Owners lift a pool robot, full of water, by a grip at its end. The load is 140 N, upward and outward at 45°. Heights are from the deck it stands on; Y runs outward from the robot's centre.

- Deck: 4 mm holes at X±44, Y114, through 4 mm of plastic; it carries load out to Y126.5. Round the inner half of each hole stands a rim, 7.3 mm in bore and 2.5 mm high, that stops and centres a post.
- Finger recess in the next panel: floor at 3 mm, from Y75 to Y106.
- Covers on both sides end at X±58 down to height 30; below that their edges slant out, to X±61 at 19 and X±65.5 at 7. Their skin passes Y98 at height 36, Y114 at 31 and Y138 at 16; blend with it.
- A light swinging panel hangs below, on two 3 mm pins along X at Y139, height 10.5. It is 113 mm wide there, its top edge is at 15 mm, and it swings 8°.

The surroundings are pool water and sun. 100,000 a year are needed.

Fingers go down into the recess and hook under the inner edge, so I put that lip at Y98, 22 mm above the deck. Both its lower edges are rounded by 1 mm, because with square ones the pull of 140 N would press a sharp corner into the fingers. The end walls stop 1.2 mm higher than the lip, so that the rounding runs right across. The piece is a hollow ASA moulding with a 2.5 mm wall, which matches the covers and stands the sun. The end walls slant out with the covers' edges, and the hollow widens downward with them to keep 2.5 mm. A straight hollow would leave them 6 mm thick at the foot, where the skin would sink.

Two posts stand over the deck's holes and take 3.5 mm screws from below. The pull tips the grip outward, so each post has a web, 2 mm thick at the top and 1.4 mm at the deck, running to a toe at Y126.5. About the toes, 99 N x 28.5 mm plus 99 N x 22 mm, over 12.5 mm, gives 400 N, or about 200 N on each screw. The 13 mm screws reach 9 mm into the posts. Less their 2.8 mm points, that leaves 6.2 mm of full thread at 2.9 MPa, which ASA bears easily. Without the toes the posts would have to take this in bending.

Knuckles of 5 mm radius hold the pins, 57.5 mm from the middle, which leaves the panel 1 mm on each side. Their inner faces have 3° of draft, because the mould's halves shut there. Two slides form the ends and the pins' holes.

CAD program (CadQuery, mm):

```python
"""Handle. Z is up, with the deck at Z184; outward from the robot's centre is -Y here."""

import math
import cadquery as cq

WALL = 2.5  # of the handle, as of the covers
DRAFT = 1
SLIGHT = 0.6  # draft in bores, on ribs and on seats
SHUT_OFF = 3  # draft of a face beside which the mould's halves shut on each other
FILLET = WALL / 2
LARGE_PILOT = 2.7
LARGE_BOSS = 7.4
ROOF = [(60, 0, 239), (60, 70, 232), (61, 114, 215)]
END = [ROOF[-1], (62, 149, 203), (85, 160, 171), (87, 170, 134), (94, 166, 90)]
SEAM_X = 58
SEAM = [(SEAM_X, 245), (SEAM_X, 214), (61, 203), (65.5, 191), (72, 175), (77, 158), (81, 140), (84.5, 121)]  # (x, z)
GAP = 0.4  # to the cover at each end
END_ROOM = [(54.5, 220), (56.6, 207), (61.7, 194)]  # (x, z) of the arc inside each end wall, which keeps it at WALL
HANDLE_Y, HANDLE_LIP_Z, HANDLE_EDGE_Z = 98, 206, 200
LIP_R = 1  # of the lip's lower edges, which bear on the fingers
HANDLE_SCREW = (44, 114)
WEB_T = 2
PIVOT_Y = 139
PIVOT_Z = 194.5
KNUCKLE_R = 5
KNUCKLE_X = 57.5
PIVOT_D = 3
HOOD_Y = 127
DECK_Z = 184


def lean(height, draft=DRAFT):
    return abs(height) * math.tan(math.radians(draft))


def peg(d, z0, z1, draft=SLIGHT):
    """A drafted pin, boss or hole: d across at z0, narrower toward z1."""
    half = [(0, z0), (d / 2, z0), (d / 2 - lean(z1 - z0, draft), z1), (0, z1)]
    return cq.Workplane("XZ").polyline(half).close().revolve(360, (0, 0, 0), (0, 1, 0))


def block(x, y, z0, z1, draft=DRAFT):
    """A drafted block that reaches x and y to each side at z0, narrower toward z1."""
    less = lean(z1 - z0, draft)
    return (
        cq.Workplane("XY", origin=(0, 0, z0))
        .rect(2 * x, 2 * y)
        .workplane(offset=z1 - z0)
        .rect(2 * (x - less), 2 * (y - less))
        .loft(ruled=True)
    )


def creases(body, where, inside=True):
    """The edges at which two faces meet in a sharp inside, or outside, corner; where picks among them by their middles."""
    solid = body.solids().val()

    def sharp(edge):
        middle = edge.positionAt(0.5)
        if edge.Length() <= 0.01 or not where(middle):
            return False
        faces = edge.ancestors(solid, "Face").Faces()
        if len(faces) != 2:
            return False
        a, b = [face.normalAt(middle) for face in faces]
        # a step out of one face and back behind the other stays in the material only at an inside corner
        return a.cross(b).Length > 0.2 and solid.isInside(middle + (a - b) * 0.01) == inside

    return body.newObject([edge for edge in solid.Edges() if sharp(edge)])


def both_ways(half):
    return [(x, -y, z) for x, y, z in half[:0:-1]] + list(half)


def inset(points, depth):
    """A run of plane points moved to its left."""
    ways = [(cq.Vector(*b) - cq.Vector(*a)).normalized() for a, b in zip(points, points[1:])]
    lefts = [cq.Vector(-w.y, w.x) for w in [ways[0], *ways, ways[-1]]]
    return [
        (cq.Vector(*p) + (a + b) * (depth / (1 + a.dot(b)))).toTuple()[:2]
        for p, a, b in zip(points, lefts, lefts[1:])
    ]


def band(depth):
    """The body between the side covers at the front, that far under its outer face."""
    roof = inset([(y, z) for _, y, z in both_ways(ROOF)], -depth)
    end = inset([(y, z) for _, y, z in END], -depth)
    end[0] = roof[-1]
    return (
        cq.Workplane("YZ", origin=(-110, 0, 0))
        .bezier([(-y, z) for y, z in roof])
        .bezier([(-y, z) for y, z in end])
        .lineTo(-roof[0][0], end[-1][1])
        .close()
        .extrude(220)
    )


def between(gap):
    """The room between the two seams, less a gap at each."""
    seam = [(x - gap, z) for x, z in SEAM]
    return (
        cq.Workplane("XZ", origin=(0, 250, 0))
        .spline(seam[1:], tangents=[(0.1, -1), (0.16, -1)])
        .lineTo(0, seam[-1][1])
        .lineTo(0, seam[0][1])
        .lineTo(*seam[0])
        .close()
        .extrude(500)
        .mirror("YZ", union=True)
    )


def end_room():
    """The room between the end walls, which widens downward with the covers' edges."""
    top, middle, bottom = END_ROOM
    return (
        cq.Workplane("XZ", origin=(0, -90, 0))
        .moveTo(*top)
        .threePointArc(middle, bottom)
        .lineTo(-bottom[0], bottom[1])
        .threePointArc((-middle[0], middle[1]), (-top[0], top[1]))
        .close()
        .extrude(90)
    )


def knuckle_gap():
    """The room between a handle's knuckles, which widens downward from the handle's edge."""
    half = [(KNUCKLE_X, 220), (KNUCKLE_X, HANDLE_EDGE_Z), (KNUCKLE_X + lean(4 * KNUCKLE_R, SHUT_OFF), HANDLE_EDGE_Z - 4 * KNUCKLE_R)]
    return cq.Workplane("XZ", origin=(0, -125, 0)).polyline(half + [(-x, z) for x, z in half[::-1]]).close().extrude(55)


def side_view(points):
    return cq.Workplane("YZ", origin=(-90, 0, 0)).polyline([(-y, z) for y, z in points]).close().extrude(180)


x, y = HANDLE_SCREW


def at_posts(tool):
    return tool.translate((-x, -y, 0)).union(tool.translate((x, -y, 0)))


step = HANDLE_LIP_Z + 1.2  # the end walls stop here, so that the lip's rounding runs right across
profile = (
    side_view([(HANDLE_Y + 0.6, 240), (HANDLE_Y - 0.2, HANDLE_LIP_Z), (HANDLE_Y + 2.7, HANDLE_LIP_Z), (HANDLE_Y + 2.73, step), (118, step), (130, HANDLE_EDGE_Z), (160, HANDLE_EDGE_Z), (160, 240)])
    .edges("|X")
    .filter(lambda edge: abs(edge.Center().z - HANDLE_LIP_Z) < 0.1)
    .fillet(LIP_R)
)
handle = band(0).intersect(profile).intersect(between(GAP))
hollow = (
    band(WALL)
    .intersect(block(70, 30, 195, 230).translate((0, -HANDLE_Y - WALL - 30, 0)))
    .intersect(end_room())
)
handle = handle.cut(creases(hollow, lambda middle: middle.z > 196, inside=False).fillet(FILLET))

# Posts on the deck, each with a web from the grip's lip to a toe at the deck's outer edge
handle = handle.union(at_posts(peg(LARGE_BOSS + 0.4, 220, DECK_Z)).intersect(band(WALL / 2)))
handle = creases(handle, lambda middle: abs(middle.x) < x + LARGE_BOSS).fillet(FILLET)
web = side_view([(HANDLE_Y + 1.7, 225), (HANDLE_Y + 1.7, HANDLE_LIP_Z + 2.5), (y - 2, HANDLE_EDGE_Z), (y - 2, DECK_Z), (HOOD_Y - 0.5, DECK_Z), (HOOD_Y + 1, 225)])
handle = handle.union(
    at_posts(block(WEB_T / 2 + 0.05, 20, 225, DECK_Z, draft=0.5)).intersect(web).intersect(band(WALL / 2))
)
handle = creases(handle, lambda middle: 0.5 < abs(abs(middle.x) - x) < WEB_T).fillet(WEB_T / 2)
handle = handle.cut(at_posts(peg(LARGE_PILOT + 0.1, DECK_Z, DECK_Z + 27, 0.55)))

for side in (-1, 1):  # knuckles of the swing flap's hinge
    knuckle = (
        cq.Workplane("YZ", origin=(side * (KNUCKLE_X - 1), -PIVOT_Y, PIVOT_Z))
        .circle(KNUCKLE_R)
        .extrude(side * 11)
        .polyline([(4.9, 0.5), (6, 7), (2, 9), (-4.5, 2)])
        .close()
        .extrude(side * 11)
    )
    handle = handle.union(knuckle.intersect(between(GAP)).cut(knuckle_gap()))
pivot_pin = cq.Workplane("YZ", origin=(-80, -PIVOT_Y, PIVOT_Z)).circle(PIVOT_D / 2).extrude(160)
handle = handle.cut(pivot_pin)

result = handle
```
